With this slide switch the user turns off automatic transfer between two 220 V sources; it must signal to two control circuits at once, one on each source, which may never be connected through it. It is soldered to a 1.6 mm board with 0.9 mm holes in two rows of three, one row for each source, 6.6 mm apart from front to back and 4.7 mm in pitch, and its 4 x 3 mm lever must point forward, 3.45 mm above the board, and slide 4 mm along the rows. From the middle of the holes, the board's front edge is 5 mm ahead, indicator lamps leave 7.5 mm on one side and 10.4 mm on the other along the rows, and the case wall is 10.6 mm above the board; 100,000 a year go into indoor boxes, and the contacts carry only logic signals.

Two isolated circuits switched by one movement call for a two-pole changeover slide switch. I buy a catalogue type rated for 500 V, with a PBT housing. Its contacts must be gold-plated, and the order has to say so: they carry only logic signals, which are too weak to break reliably through the tarnish that grows on plain silver.

The housing is 9 mm deep, 12.7 mm long and 6.9 mm high. It fits between the lamps, and its front stays 0.5 mm behind the board's edge.

Each source has its own row of pins. With 0.8 mm pins, the rows are 6.6 - 0.8 = 5.8 mm apart in air. The pins pass through the board and stand out 0.8 mm for solder.

The lever comes out of the side rather than the top, so it points straight at the front panel while the switch lies flat on the board. Its window is 8 mm long, so a 4 mm lever gets its 4 mm of travel and the window's ends are the stops. The window is 3.1 mm high, which guides the 3 mm lever.

The model, in build123d:

```python
"""Auto switch: housing and pins, without the lever, which is a piece of its own. x points forward, y runs along the rows, and z = 0 is the top of the board."""

from build123d import *

DRAFT = 0.5
KNOB_TRAVEL = 4
BOARD_T = 1.6
AUTO_PINS = [(u, v) for u in (-3.3, 3.3) for v in (-4.7, 0, 4.7)]


def box(u0, u1, v0, v1, mode=Mode.ADD):
    """Sketches a rectangle by its edges."""
    with Locations(((u0 + u1) / 2, (v0 + v1) / 2)):
        Rectangle(abs(u1 - u0), abs(v1 - v0), mode=mode)


def discs(points, d, mode=Mode.ADD):
    """Sketches a circle at each point."""
    with Locations(*points):
        Circle(d / 2, mode=mode)


def drafted(sketch, start, end, mode=Mode.ADD, draft=DRAFT):
    """Extrudes a sketch from one level to another, narrowing by the draft on the way."""
    root = Plane((0, 0, start), z_dir=(0, 0, end - start))
    prisms = [Solid.extrude(Pos(Z=start) * face, (0, 0, end - start)) for face in sketch.faces()]
    add([p.draft(p.faces().filter_by(lambda f: f.bounding_box().size.Z > 0.01), root, draft) if draft else p for p in prisms], mode=mode)


def posts(points, d, start, end, mode=Mode.ADD, draft=DRAFT, bore=0):
    """Round posts, rings or holes between two levels."""
    with BuildSketch() as section:
        discs(points, d)
        if bore:
            discs(points, bore, Mode.SUBTRACT)
    drafted(section.sketch, start, end, mode, draft)


def pad(u0, u1, v0, v1, start, end, mode=Mode.ADD, draft=DRAFT):
    """A rectangular rib or slot between two levels."""
    with BuildSketch() as section:
        box(u0, u1, v0, v1)
    drafted(section.sketch, start, end, mode, draft)


with BuildPart() as body:
    pad(-4.5, 4.5, -6.35, 6.35, 0, 6.9, draft=0)
    pad(3, 4.5, -2 - KNOB_TRAVEL / 2, 2 + KNOB_TRAVEL / 2, 1.9, 5, Mode.SUBTRACT, 0)
    posts(AUTO_PINS, 0.8, 0, -BOARD_T - 0.8, draft=0)

result = body.part
```
